Connection panel under the roof of a robot's plastic cover; 400 a year, dry hall, visible.

Datum: the conduit fitting's axis; x toward the arm's tail.
- Roof opening to close: x −127 to 33, half-width 57 mm in front and 52 behind. The roof is flat for 7 mm round it. Four M4 screws come down through the roof at (−124, ±54) and (25, ±48), in ears that reach 5.5 mm past the screws' centres into the opening's corners.
- Conduit fitting: M36 stub with a lock nut.
- Air fittings at x = −106: M14 × 1 at y ±12.5, M12 × 1 at ±37.5.
- Lamp M16 × 1 at (−64, −16); button M12 × 1 at (−74, 7).
- 15-pole D-sub at (−88, 33), lying along y: cut-out 29 × 12 mm, M3 posts 33.3 mm apart.
- Two brackets below stand on the arm's frame and carry the panel by M4 studs at (−66, 40), (−37, 40), (−52, −40) and (−81, −40). A third, with the harness clamp, hangs on M4 studs at (−6, 45) and (14, 45).

There is no room for nuts behind the small fittings. Under 2 kg in all, shaken with about 30 N.

Threads decide the thickness. Without nuts the fittings must screw into the panel itself, and 4 mm gives four turns at 1 mm pitch and nearly six for an M4. Mild steel holds these threads through repeated plugging better than aluminium of the same thickness, and takes pressed-in studs.

The outline follows the roof's opening and laps it by 5 mm, inside the 7 mm that is flat. That makes it 170 mm long and up to 124 mm wide. It is flat, so a laser cuts it with the 36.5 mm conduit hole and the D-sub's cut-out. The threads and the six stud seats are drilled in a jig, and the panel is painted.

The studs are pressed in, so no screw heads show between the fittings and the brackets go on from below with nuts. 30 N is little for a 4 mm plate held at four studs and four screws; the other two studs only carry the harness clamp.

The part in FreeCAD (millimetres):

```python
"""User panel. The origin lies 555 mm ahead of the conduit fitting's axis, at the panel's underside; x runs toward the arm's tail and z up."""

import FreeCAD as App
import Part
from FreeCAD import Vector
from math import radians, tan

PANEL_T = 4


def both_sides(*spots):
    return [(x, side * y) for x, y in spots for side in (-1, 1)]


NOSE_R, CREASE_X, CREASE_Y, TAIL_X, TAIL_Y, TAIL_R = 89, 418, 99, 630, 93, 50
PANEL_FRONT = 423
PANEL_INSET = 37
PANEL_HOLES = both_sides((431, 54), (580, 48))
PANEL_AIR = [(4, (449, -37.5)), (6, (449, -12.5)), (6, (449, 12.5)), (4, (449, 37.5))]
LAMP_AT, BUTTON_AT, SWIVEL_AT = (491, -16), (481, 7), (555, 0)
PANEL_DSUB = (467, 33)  # behind the air fittings, where the conduit's swivel passes clear of a plug
AIR_THREAD = {4: 12, 6: 14}
LAMP_THREAD = 16
BUTTON_THREAD = 12
DSUB_CUTOUT = (12, 29)
DSUB_HOLES = both_sides((0, 16.65))
GLAND_THREAD = 36
ARM_CLAMP_X = 559
HANGER_STUDS = [(-10, 45), (10, 45)]
BRACKET_X = 496
BRACKET_STUD_Y = 40
BRACKET_STUD_X = (-7, 22)


def arm_side(x):
    """Half the width of the outer arm's rim."""
    if x <= CREASE_X:
        return NOSE_R + (CREASE_Y - NOSE_R) * x / CREASE_X
    return CREASE_Y + (TAIL_Y - CREASE_Y) * (x - CREASE_X) / (TAIL_X - CREASE_X)


PANEL_STUDS = [*[(BRACKET_X + side * x, side * BRACKET_STUD_Y) for side in (1, -1) for x in BRACKET_STUD_X], *[(ARM_CLAMP_X + x, y) for x, y in HANGER_STUDS]]


def slope(angle):
    return tan(radians(angle))


def moved(spots, by):
    return [(x + by[0], y + by[1]) for x, y in spots]


USER_PANEL_DRILLED = [
    *[(x, y, AIR_THREAD[tube]) for tube, (x, y) in PANEL_AIR],
    (*LAMP_AT, LAMP_THREAD),
    (*BUTTON_AT, BUTTON_THREAD),
    *[(x, y, 4) for x, y in PANEL_HOLES],
    *[(x, y, 3) for x, y in moved(DSUB_HOLES, PANEL_DSUB)],
    *[(x, y, 4) for x, y in PANEL_STUDS],
]


def plate(points):
    """A plate of the panel's thickness with that outline."""
    corners = [Vector(x, y, 0) for x, y in points]
    return Part.Face(Part.makePolygon(corners + corners[:1])).extrude(Vector(0, 0, PANEL_T))


def upright_edges(solid):
    return [e for e in solid.Edges if abs(e.CenterOfMass.z - PANEL_T / 2) < 1e-4]


def d_shape(high, long, corner=2.5):
    """A D-sub's outline, that size over its rounded corners; it lies along y."""
    wide = (long + 2 * corner * (slope(50) - 1)) / 2
    narrow = wide - high / slope(80)
    outline = plate([(high / 2, -wide), (high / 2, wide), (-high / 2, narrow), (-high / 2, -narrow)])
    return outline.makeFillet(corner, upright_edges(outline))


def user_panel_blank():
    tail = TAIL_X - PANEL_INSET
    front_y, tail_y = arm_side(PANEL_FRONT) - PANEL_INSET, arm_side(tail) - PANEL_INSET
    blank = plate([(PANEL_FRONT, -front_y), (tail, -tail_y), (tail, tail_y), (PANEL_FRONT, front_y)])
    for x, radius in ((tail, TAIL_R - PANEL_INSET), (PANEL_FRONT, 4)):
        blank = blank.makeFillet(radius, [e for e in upright_edges(blank) if abs(e.CenterOfMass.x - x) < 1e-4])
    blank = blank.cut(Part.makeCylinder(GLAND_THREAD / 2 + 0.25, PANEL_T, Vector(*SWIVEL_AT, 0)))
    return blank.cut(d_shape(*DSUB_CUTOUT).translated(Vector(*PANEL_DSUB, 0)))


part = user_panel_blank()
for x, y, d in USER_PANEL_DRILLED:
    part = part.cut(Part.makeCylinder(d / 2, PANEL_T, Vector(x, y, 0)))

result = part
Part.show(result)
```
